Second mesh of a servo's gear train: this small gear passes the motor's first reduction on to the next wheel.
- Runs freely on a fixed 2.00 mm hardened pin at about 3,400 rpm, greased.
- Heights in mm from the bush it stands on: an aluminium wheel, 0.8 thick and 16 across, is fixed to it from 0.1 to 0.9. The brass wheel that it drives lies from 1.5 to 3.0. Another gear on the same pin rests on its top end at 3.6.
- The driven wheel has 50 teeth, with its axis 9.15 away; the ratio should be near 4.5.
- The gear shop's finest cutter is module 0.3, at 20°.
- Torque with the motor stalled: 48 mN·m.
- Needed: 100,000 a year.

With module 0.3 and 50 teeth opposite, centres of 9.15 mm give eleven teeth: 0.3 × (11 + 50) / 2. The count also suits the pin. Nine teeth of the same form would have a 2.19 mm root circle and leave under 0.1 mm of wall round a 2.02 mm bore. Eleven leave 0.385 mm. That is still thin, which is one reason for steel here; the other is wear at 3,400 rpm.

The tooth load is modest, 48 / 1.65 = 29 N. The piece is hobbed from end to end, case-hardened, and ground in the bore for 0.02 mm of play. At its lower end the teeth are turned down to 3.7 mm over 0.9 mm. The aluminium wheel has a hole broached to match and is pressed on these stubs, so the soft wheel drives the pinion through eleven flanks. The total length of 3.6 mm carries the gear above at its height.

CAD program (build123d, mm):

```python
"""Pinion 1."""

import math
from build123d import *

GEAR_PLAY = 0.02
FIRST_CENTRES = 9.15
MESH_1 = (0.3, 9, 52, FIRST_CENTRES)
MESH_2 = (0.3, 11, 50, FIRST_CENTRES)
MESH_3 = (0.4, 9, 37, FIRST_CENTRES)
PRESSURE_ANGLE, SHIFT = 20, 0.4  # the pinions are shifted out, and each wheel in as far as its centres ask
BACKLASH = 0.015  # off each pinion and the output wheel; with the play of bores and bearings the output is free by 0.9 degrees
WHEEL_BACKLASH = {MESH_1: 0.04, MESH_2: 0.04, MESH_3: 0.03}  # off wheels 1 to 3, as room for their moulded centres
TOOTH_BREAK, TOPPING = 0.1, 0.05  # the pinions' tips are turned down by that part of the module, for a land
FLOOR = 24.2
MIDDLE_PIN_D = 2
BUSH_L = 2.3
BUSH_FLANGE_T = 0.3
DECK_BUSH_Z = FLOOR + BUSH_FLANGE_T - BUSH_L
PINION_1_Z, PINION_1_L, SEAT_1_D = DECK_BUSH_Z + BUSH_L, 3.6, 3.7
WHEEL_1_Z, WHEEL_1_T = 24.6, 0.8
UP = (0, 0, 1)


def polar(r, degrees):
    return r * math.cos(math.radians(degrees)), r * math.sin(math.radians(degrees))


def involute(angle):
    return math.tan(angle) - angle


def tip_d(module, teeth, shift):
    return module * (teeth + 2 + 2 * shift)


def pinion_of(mesh):
    return mesh[0], mesh[1], SHIFT


def wheel_of(mesh):
    module, pinion_teeth, teeth, centres = mesh
    pressure, half_sum = math.radians(PRESSURE_ANGLE), (pinion_teeth + teeth) / 2
    working = math.acos(module * half_sum * math.cos(pressure) / centres)
    return module, teeth, round((involute(working) - involute(pressure)) * half_sum / math.tan(pressure) - SHIFT, 3)


def backlash_of(*gear):
    return {wheel_of(mesh): backlash for mesh, backlash in WHEEL_BACKLASH.items()}.get(gear, BACKLASH)


def half_tooth(module, teeth, shift, r):
    """Half the angle that an involute tooth fills at radius r."""
    pressure = math.radians(PRESSURE_ANGLE)
    pitch_r = module * teeth / 2
    roll = math.acos(min(1, pitch_r * math.cos(pressure) / r))
    thickness = module * (math.pi / 2 + 2 * shift * math.tan(pressure)) - backlash_of(module, teeth, shift)
    return math.degrees(thickness / (2 * pitch_r) + involute(pressure) - involute(roll))


def toothed(pitch_line, teeth):
    """The face inside the line of one pitch, patterned all round."""
    with BuildSketch() as outline:
        make_face([edge.rotate(Axis.Z, k * 360 / teeth) for k in range(teeth) for edge in pitch_line.edges()])
    return outline.sketch


def gear_outline(module, teeth, shift):
    """Involute teeth with round roots, the first one on +X."""
    tip = tip_d(module, teeth, shift) / 2
    root = tip - 2.25 * module
    foot = max(module * teeth / 2 * math.cos(math.radians(PRESSURE_ANGLE)), root + 0.4 * module)
    heights = (0, 0.15, 0.4, 0.7, 1) if shift == SHIFT else (0, 0.5, 1)  # a pinion's flank takes two arcs
    flank = [(r, half_tooth(module, teeth, shift, r)) for r in (foot + part * (tip - foot) for part in heights)]
    rising, falling = ([polar(r, side * half) for r, half in flank] for side in (-1, 1))
    with BuildLine() as tooth:
        for n in range(0, len(flank) - 1, 2):
            ThreePointArc(*rising[n:n + 3])
            ThreePointArc(*falling[n:n + 3])
        ThreePointArc(rising[-1], (tip, 0), falling[-1])
        ThreePointArc(falling[0], polar(root, 180 / teeth), polar(foot, 360 / teeth - flank[0][1]))
    return toothed(tooth, teeth)


def turned(*points):
    """The half section (radius, height) of a round piece."""
    with BuildSketch(Plane.XZ) as half:
        with BuildLine():
            Polyline(*points, close=True)
        make_face()
    return half.sketch


def pinion_profile(mesh, length, seat_d=None, seat_l=0):
    """A pinion's blank from its lower end upward: (diameter, height). The wheel's seat is at the lower end."""
    tip, edge = tip_d(*pinion_of(mesh)) - 2 * TOPPING * mesh[0], TOOTH_BREAK
    start = [(seat_d - 2 * edge, 0), (seat_d, 2 * edge), (seat_d, seat_l), (tip, seat_l)] if seat_d else [(tip - 2 * edge, 0), (tip, edge)]
    return start + [(tip, length)]


def pinion(mesh, bore, length, seat_d=None, seat_l=0):
    with BuildPart() as part:
        extrude(gear_outline(*pinion_of(mesh)), length, dir=UP)
        blank = [(d / 2, z) for d, z in pinion_profile(mesh, length, seat_d, seat_l)]
        r, edge = bore / 2, TOOTH_BREAK
        revolve(turned(*blank, (r + edge, length), (r, length - edge), (r, edge), (r + edge, 0)), Axis.Z, mode=Mode.INTERSECT)
    return part.part


PINION_1 = (MESH_2, MIDDLE_PIN_D + GEAR_PLAY, PINION_1_L, SEAT_1_D, WHEEL_1_Z + WHEEL_1_T - PINION_1_Z)

result = pinion(*PINION_1)
```
